A heavy robot arm stands and turns on this part, which also takes in its cables. Datum: the turning axis at floor level, X forward, mm.
- Floor: eight M20 anchors at (±334, ±258) and (±258, ±334), two 16 mm dowels at (0, ±335).
- Gearbox: 376 body, 440 flange resting at z 266, 24 M12 screws on a 406 circle. It hangs to z 186, and its O-ring seals against the bore at z 226; cables drop through its open middle, and so does water. Its grease drain pipe comes out through the neck on the right, at z 203.
- Connector panel, 316 × 150: on a 2 mm gasket against x −408, centred at z 112, six M6 screws. The 400 V room behind it stays dry.
- Cable seal between that room and the middle: 44 hole at x −250, z 80.
- Stop slider: runs on a floor at z 215, radius 258, 27° from the rear toward the right, in a pocket 346 long. Either end takes 200 kN in a crash. A gib, 200 × 60 × 20, holds the slider down from a face at z 250, with five M12 screws.
- Crash tilt: 44 kN m.
- Lifting: the whole robot, 1100 kg, hangs from four M20 eye bolts at (±322, ±322).
- Earth: an M6 screw in the 400 V room, at x −254, 76 to the left, z 80.
- Setting gauge: its 6 mm pin enters the neck on the right, at z 250.
- Everything within 500 of the axis, fore and aft and sideways.
- 600 a year.

The base joins a round gearbox to a wide floor pattern and holds a dry room and a stop, so it is one ductile iron sand casting. It is cast sole down over two cores, one for the bell and one for the connector room.

A 432 mm neck widens to a 580 mm bell with 22 mm walls, on a foot 750 mm square and 28 thick. Four ribs run out toward the anchors. The crash tilt pulls the worst anchor with 44 × 0.422 / 0.712 = 26 kN, where 0.712 m² is the sum of the anchors' squared distances from the line it tilts about.

The connector room has its own floor and partition, so what falls through the gearbox stays in the bell and leaves by a groove, 26 × 6 mm, in the sole. Behind each end of the slider's pocket stands about 31 mm of iron. The sole and the gearbox, anchor and stop faces carry 4 mm of stock; the gearbox bore is finished over a depth of 46 mm.

The gearbox's O-ring needs that depth. Its groove reaches from z 228 down to 224, and the cored opening is wider than 376 only below z 220.1. A core that lies 1 mm to one side moves that edge by 1.2 mm, which still leaves 2.7 mm under the groove. With only 41 mm finished, the edge would lie at z 224.7, and the ring could hang over it and leak.

The connector panel's face is cast with 1.5° of draft, which leaves 6 mm of stock at the top and 11 at the foot, and is milled flat at x −408. Cast upright and left so, it wouldn't draw cleanly from the sand, nor lie flat enough for a 2 mm gasket, and water could reach the 400 V room.

The part in build123d (millimetres):

```python
"""Base."""

import math
from collections import namedtuple
from functools import cache
from build123d import *

STOCK = 4  # on the machined faces of castings
DRAFT = 1.5
LEAD = 1  # lead-in chamfer of seats
PITCH = {3: 0.5, 4: 0.7, 5: 0.8, 6: 1, 8: 1.25, 10: 1.5, 12: 1.75, 16: 2, 20: 2.5}
TOOLING_D, TOOLING_SINK = 8.5, 18
T_CUTTER = 50
ZERO_D, ZERO_DEPTH = 6, 8
WAY = {"+X": Vector(1, 0, 0), "-X": Vector(-1, 0, 0), "+Y": Vector(0, 1, 0), "-Y": Vector(0, -1, 0), "+Z": Vector(0, 0, 1), "-Z": Vector(0, 0, -1)}
Reducer = namedtuple("Reducer", "od pcd count screw body length front back hub hub_pcd cluster hub_screw through case_tapped bore sun planet dowel ratio rated kg")
R1 = Reducer(od=440, pcd=406, count=24, screw=12, body=376, length=140, front=28, back=60, hub=330, hub_pcd=296, cluster=(-33, -22, -11, 11, 22, 33), hub_screw=12,
             through=True, case_tapped=False, bore=132, sun=128, planet=90, dowel=148, ratio=39, rated=4400, kg=92)
J1_DRAIN_Z = -123
FOOT, FOOT_T, FOOT_CORNER, ANCHOR_Z = 750, 28, 70, 32
ANCHORS = [(sx * x, sy * y) for sx in (1, -1) for sy in (1, -1) for x, y in ((334, 258), (258, 334))]
BASE_TOP, NECK_D, NECK_Z, BELL_D, BASE_WALL = 266, 432, 205, 580, 22
BOX_X, BOX_W, BOX_TOP = -410, 330, 196  # connector box at the rear
PARTITION_X = -250  # a floor and this wall shut the box off from the bell, which is open through the gearbox
ENTRY_Z = 80
ENTRY_D = 44
ENTRY_SCREWS = [(-39, 0), (39, 0)]
DRAIN_GROOVE = (150, 26, 6)  # in the sole: it lets out what falls through the gearbox
PANEL_Z = 112
GASKET_T = 2
WINDOW_W, WINDOW_H = 276, 112
PANEL_SCREWS = [(u, v) for u in (-149, 0, 149) for v in (-66, 66)]
EYE_BOLTS, EYE_BOLT_Z = [(x, y) for x in (-322, 322) for y in (-322, 322)], 54  # the robot is slung from four M20 eye bolts, which come off for work
STRIKER_ANGLE = 27
SLIDER_R, SLIDER_Z, SLIDER_TRAVEL, SLIDER_PLAY = 258, 215, 45, 0.5
SLIDER, SLIDER_BODY, SLIDER_DEPTH = (80, 90, 90), (66, 63), 35
TONGUE = ((SLIDER[1] - SLIDER_BODY[0]) / 2, 14)  # it runs in a groove of the base; a ledge as wide runs under the gib
CRUSH_TUBE, CRUSH_SOCKET = (48.3, 4, 96), (49, 8)  # outside, wall, length; bore, depth
SLIDER_POCKET = (SLIDER[0] + 2 * (SLIDER_TRAVEL + CRUSH_TUBE[2] - CRUSH_SOCKET[1]), SLIDER[1] + 2 * SLIDER_PLAY)
ABUTMENT_H = 60
STOP_BAY = [(140, -110, 0), (210, -52, 20), (210, 75, 36), (146, 75, 30), (116, 102, 24)]  # half of the housing round the pocket, at the foot
STOP_BAY_ROOM = [(0, 74), (-100, 74, 20), (-130, 48, 20), (-182, 48, 16), (-182, -42, 10), (-100, -110, 10), (0, -110)]
GIB, GIB_SCREWS = (200, 60, 20), [(x, 7) for x in range(-80, 81, 40)]
GIB_Y = (SLIDER_BODY[0] + GIB[1]) / 2 + SLIDER_PLAY
J1_FACE = BASE_TOP + R1.back
J1_UNIT = Plane((0, 0, J1_FACE), WAY["-Y"], WAY["+Z"])  # the gearbox's output face
PANEL = Plane((BOX_X, 0, PANEL_Z), WAY["-Y"], WAY["-X"])  # the panel's back, on its gasket
ENTRY = Plane((PARTITION_X, 0, ENTRY_Z), WAY["-Y"], WAY["-X"])
BASE_EARTH = Plane((PARTITION_X - 4, 76, ENTRY_Z), WAY["-Y"], WAY["-X"])
SLIDER_SEAT = Plane(Vector(-SLIDER_R, 0, SLIDER_Z).rotate(Axis.Z, STRIKER_ANGLE), WAY["+Y"].rotate(Axis.Z, STRIKER_ANGLE), WAY["+Z"])
GIB_SEAT = Plane(SLIDER_SEAT.location * Pos(0, GIB_Y, SLIDER_DEPTH))


def outline(corners, plane=Plane.XY):
    """A polygon of (u, v) or (u, v, radius) corners."""
    with BuildSketch() as sketch:
        area = sum(a[0] * b[1] - a[1] * b[0] for a, b in zip(corners, [*corners[1:], corners[0]]))
        Polygon(*[c[:2] for c in (corners if area > 0 else corners[::-1])], align=None)
        for u, v, radius in (c for c in corners if len(c) > 2 and c[2]):
            fillet(sketch.vertices().sort_by_distance((u, v, 0))[0], radius)
    return plane * sketch.sketch


def turned(corners, plane=Plane.XY):
    """A body of (radius, z) corners, revolved about the plane's normal."""
    with BuildPart() as body:
        revolve(outline(corners, Plane.XZ), Axis.Z)
    return plane * body.part


def ring(outside, bore, z0, z1, plane=Plane.XY):
    return turned([(bore / 2, z0), (outside / 2, z0), (outside / 2, z1), (bore / 2, z1)], plane)


def oblong(u, v, length, width, radius=0):
    return [(u + a * length / 2, v + b * width / 2, radius) for a, b in ((-1, -1), (1, -1), (1, 1), (-1, 1))]


def wall(corners, axis, start, end, edge=0, taper=0):
    """An outline drawn across an axis (X: y, z; Y: x, z; Z: x, y) and extruded along it, with its rims rounded."""
    plane = {"X": Plane.YZ.offset(start), "Y": Plane.XZ.offset(-start), "Z": Plane.XY.offset(start)}[axis]
    with BuildPart() as body:
        extrude(outline(corners, plane), abs(end - start), dir=WAY[("+" if end > start else "-") + axis], taper=taper)
        if edge:
            faces = body.faces().sort_by({"X": Axis.X, "Y": Axis.Y, "Z": Axis.Z}[axis])
            fillet(faces[0].edges() + faces[-1].edges(), edge)
    return body.part


def blend(shape, radius):
    """Adds a shape to the casting that is being built and fillets its root."""
    add(shape)
    fillet(edges(Select.NEW), radius)


def polar(radius, angle):
    return radius * math.cos(math.radians(angle)), radius * math.sin(math.radians(angle))


def spots(plane, points, z=0):
    return [plane.from_local_coords((u, v, z)) for u, v in points]


def circle_of(plane, pcd, angles, z=0):
    return spots(plane, [polar(pcd / 2, a) for a in angles], z)


def case_circle(r, plane, z):
    return circle_of(plane, r.pcd, [(k + 0.5) * 360 / r.count for k in range(r.count)], z)


Land = namedtuple("Land", "name way at d bore height", defaults=(0, 2 * STOCK + 2))  # an open round face
Flat = namedtuple("Flat", "name way at size height radius turn cored", defaults=(2 * STOCK + 2, 11, 0, False))  # an oblong pad or pocket
Groove = namedtuple("Groove", "name way at length d height turn")  # the way of a T-slot cutter along a pocket's wall
Seat = namedtuple("Seat", "name way at d height bore cored fit", defaults=(0, False, False))  # a round recess; bore: what is open in its floor
Back = namedtuple("Back", "name way at d bore height")  # a flange's far face
Holes = namedtuple("Holes", "name way points d depth kind", defaults=("drill",))  # drill, point (blind), sink, bore, ream, tap; the last two also "through"


def facing(way, at=(0, 0, 0)):
    return Plane(at, WAY["+Y" if "X" in way else "+X"], WAY[way]) if isinstance(way, str) else Plane(at, z_dir=way)


def tap_drill(h):
    """Diameter and full depth of the hole that is drilled before tapping or reaming."""
    if "ream" in h.kind:
        return round(h.d - 0.2, 1), h.depth + 0.5 * (h.kind == "ream")
    return round(h.d - PITCH[h.d], 2), h.depth + (3 * PITCH[h.d] if h.kind == "tap" else 0)


def cutters(f):
    if isinstance(f, Holes):
        corners = [(0, 0.5), (f.d / 2, 0.5), (f.d / 2, -f.depth), (0, -f.depth)]
        if f.kind == "bore":
            corners[1:2] = [(f.d / 2 + LEAD + 0.5, 0.5), (f.d / 2, -LEAD)]
        if f.kind == "point":
            corners[3] = (0, -f.depth - 0.3 * f.d)
        if f.kind in ("tap", "ream"):
            d, depth = tap_drill(f)
            corners[3:] = [(d / 2, -f.depth), (d / 2, -depth), (0, -depth)]
        hole = turned(corners)
        return [facing(f.way, p) * hole for p in f.points]
    plane = facing(f.way, f.at)
    if isinstance(f, Flat):
        return [plane.location * Rot(0, 0, f.turn) * wall(oblong(0, 0, *f.size, f.radius), "Z", 0, f.height)]
    if isinstance(f, Groove):
        with BuildPart() as groove:
            with BuildSketch():
                SlotOverall(f.length, f.d, rotation=90 + f.turn)
            extrude(amount=f.height)
        return [plane * groove.part]
    if isinstance(f, Back):
        return [ring(f.d + 4 * STOCK, f.bore, -f.height, 0, plane)]
    if isinstance(f, Seat) and f.fit:
        return [turned([(0, 0), (f.d / 2, 0), (f.d / 2, f.height - LEAD), (f.d / 2 + LEAD, f.height), (0, f.height)], plane)]
    return [ring(f.d, 0, 0, f.height, plane)]


def machine(features):
    """Cuts the features from the part that is being built."""
    add([cutter for f in features for cutter in cutters(f)], mode=Mode.SUBTRACT)


def tooling_holes(way, points, depth, sunk=0):
    # For the screws that hold the piece on the fixture plate
    return [Holes("tooling heads", way, points, TOOLING_SINK, sunk, "point")] * bool(sunk) + [Holes("tooling holes", way, points, TOOLING_D, depth)]


def zero_hole(way, at):
    # One on each side of every joint: the two pins of the setting gauge enter them only with the axis at zero
    return Holes("zero hole", way, [at], ZERO_D, ZERO_DEPTH, "ream")


BASE_JIG = [
    *tooling_holes("-Z", [(-180, 335, 0), (180, 335, 0), (180, -335, 0), (-80, -335, 0)], FOOT_T, 8),
    Holes("anchor holes", "+Z", [(x, y, ANCHOR_Z) for x, y in ANCHORS], 22, ANCHOR_Z),
    Holes("foot dowels", "+Z", [(0, y, FOOT_T) for y in (-335, 335)], 16, FOOT_T, "ream through"),
    Holes("panel screws", "-X", spots(PANEL, PANEL_SCREWS, -GASKET_T), 6, 13, "tap"),
    Holes("entry screws", "-X", spots(ENTRY, ENTRY_SCREWS), 6, 12, "tap"),
    Holes("earth screw", "-X", [BASE_EARTH.origin], 6, 12, "tap"),
    Holes("eye bolts", "+Z", spots(Plane.XY, EYE_BOLTS, EYE_BOLT_Z), 20, 33, "tap"),
    Holes("drain opening", "-Y", [(0, -NECK_D / 2 - 8, J1_FACE + J1_DRAIN_Z)], 20, 34),
    zero_hole("-Y", (0, -NECK_D / 2 - 1, BASE_TOP - 16)),
]
BASE_CUTS = [
    Flat("sole", "-Z", (0, 0, 0), (10 - 2 * BOX_X, FOOT + 40), STOCK + 2),
    Flat("drain groove", "-Z", ((BELL_D + FOOT) / 4 - BASE_WALL / 2, 0, DRAIN_GROOVE[2]), DRAIN_GROOVE[:2], DRAIN_GROOVE[2]),
    Land("reducer face", "+Z", (0, 0, BASE_TOP), NECK_D + 10, R1.body - 2 * STOCK, STOCK + 1),
    Seat("reducer seat", "+Z", (0, 0, BASE_TOP - 51), R1.body, 51, R1.body - 2 * STOCK, True, True),
    *[Land("anchor boss", "+Z", (x, y, ANCHOR_Z), 53, 0, STOCK + 1) for x, y in ANCHORS],
    Holes("reducer screws", "+Z", case_circle(R1, J1_UNIT, -R1.back), R1.screw, 27, "tap"),
    *[Land("eye bolt boss", "+Z", p, 58, 0, 24) for p in spots(Plane.XY, EYE_BOLTS, EYE_BOLT_Z)],
    Flat("gib face", "+Z", spots(GIB_SEAT, [(0, 18)])[0], (GIB[1] + 10, GIB[0] + 16), STOCK + 1, turn=STRIKER_ANGLE),
    Flat("slider pocket", "+Z", spots(SLIDER_SEAT, [(0, TONGUE[0])])[0], SLIDER_POCKET[::-1], ABUTMENT_H, turn=STRIKER_ANGLE, cored=True),
    Groove("tongue groove", "+Z", spots(SLIDER_SEAT, [(0, (T_CUTTER - SLIDER_POCKET[1]) / 2)])[0], SLIDER_POCKET[0] - 2, T_CUTTER, TONGUE[1] + SLIDER_PLAY, STRIKER_ANGLE),
    Holes("gib screws", "+Z", spots(GIB_SEAT, GIB_SCREWS), 12, 24, "tap"),
]


@cache
def base_skin():
    with BuildPart() as skin:
        add(wall(oblong(0, 0, FOOT, FOOT, FOOT_CORNER), "Z", -STOCK, FOOT_T, taper=3))
        fillet(skin.edges().group_by(Axis.Z)[-1], 6)
        add(turned([(0, 10), (BELL_D / 2 + 40, 10), (BELL_D / 2 + 40, FOOT_T - 6), (BELL_D / 2, FOOT_T + 4, 24), (NECK_D / 2 + 2, NECK_Z, 60), (NECK_D / 2, BASE_TOP + STOCK), (0, BASE_TOP + STOCK)]))
        box = wall(oblong(BOX_X / 2 - 58, 0, -BOX_X - 98, BOX_W + 14, 22), "Z", -STOCK, BOX_TOP, taper=DRAFT)
        blend(box.fillet(8, box.edges().group_by(Axis.Z)[-1]), 10)  # its drafted rear carries 6 to 11 of stock for the panel's face
        with BuildPart(mode=Mode.PRIVATE) as rib:  # gussets toward the anchors
            loft([outline(oblong(340, 0, 250, 30, 12), Plane.XY.offset(FOOT_T - 2)), outline(oblong(205, 0, 30, 18, 8), Plane.XY.offset(NECK_Z - 8))])
        with PolarLocations(0, 4, 45):
            blend(rib.part, 6)
        with Locations(*ANCHORS):
            blend(turned([(0, FOOT_T - 2), (30, FOOT_T - 2), (22, ANCHOR_Z + STOCK), (0, ANCHOR_Z + STOCK)]), 3)
        with Locations(*EYE_BOLTS):
            add(turned([(0, FOOT_T - 2), (31, FOOT_T - 2), (25, EYE_BOLT_Z + STOCK), (0, EYE_BOLT_Z + STOCK)]))
        with BuildPart():  # the stop's housing, with an abutment at each end
            add(SLIDER_SEAT * wall(STOP_BAY + [(-u, v, r) for u, v, r in STOP_BAY[::-1]], "Z", FOOT_T - 2 - SLIDER_Z, ABUTMENT_H, taper=DRAFT))
            for low in (oblong(0, 0, SLIDER_POCKET[0] - 2 * STOCK, 300), oblong(0, -110, 500, 120)):
                add(SLIDER_SEAT * wall(low, "Z", ABUTMENT_H, SLIDER_DEPTH + STOCK, taper=DRAFT), mode=Mode.SUBTRACT)
            add(SLIDER_SEAT * wall(oblong(0, TONGUE[0], SLIDER_POCKET[0] - 3 * STOCK, SLIDER_POCKET[1] - 2 * STOCK, 10), "Z", SLIDER_DEPTH + STOCK, STOCK, taper=DRAFT), mode=Mode.SUBTRACT)
    return skin.part


@cache
def base_cores():
    bell, neck, seat, width = BELL_D / 2 - BASE_WALL, NECK_D / 2 - BASE_WALL, R1.body / 2 - STOCK, BOX_W - 40
    with BuildPart() as core:
        add(turned([(0, -50), (bell - 4, -50), (bell, -STOCK), (bell - 2, FOOT_T, 20), (neck, NECK_Z, 20), (neck - 1, BASE_TOP - 52), (seat, BASE_TOP - 41), (seat - 3, BASE_TOP + 50), (0, BASE_TOP + 50)]))  # the neck's upper corner stays 1 above the drain opening
        split(bisect_by=Plane.YZ.offset(PARTITION_X + BASE_WALL))
        with BuildPart():
            add(SLIDER_SEAT * wall(STOP_BAY_ROOM, "Z", -50 - SLIDER_Z, -BASE_WALL, 6))
            split(bisect_by=Plane.XZ.offset(width / 2 + BASE_WALL))
    with BuildPart() as box:
        add(wall(oblong((BOX_X + BASE_WALL - 120) / 2, 0, -BOX_X - BASE_WALL - 120, width, 12), "Z", BASE_WALL, BOX_TOP - BASE_WALL, 6))
        with BuildPart(mode=Mode.SUBTRACT):  # the bell's wall, with a flat for the cable entry and a boss for the earth screw
            add(turned([(0, 0), (BELL_D / 2, 0), (BELL_D / 2, FOOT_T + 4), (NECK_D / 2 + 2, NECK_Z), (0, NECK_Z)]))
            split(bisect_by=Plane.YZ.offset(PARTITION_X))
            add(turned([(0, -12), (15, -12), (13, 0), (0, 0)], BASE_EARTH))
        add(wall(oblong(0, PANEL_Z, WINDOW_W, WINDOW_H, 12), "X", BOX_X - 50, BOX_X + 2 * BASE_WALL))
        add(ring(ENTRY_D, 0, -BASE_WALL, 10, ENTRY))
    return [core.part, box.part]


with BuildPart() as base:
    add(base_skin())
    split(bisect_by=Plane.YZ.offset(BOX_X + GASKET_T))  # the panel's face, milled; a cutter here would overlap the sole's
    add(base_cores(), mode=Mode.SUBTRACT)
    machine(BASE_JIG + BASE_CUTS)

result = base.part
```
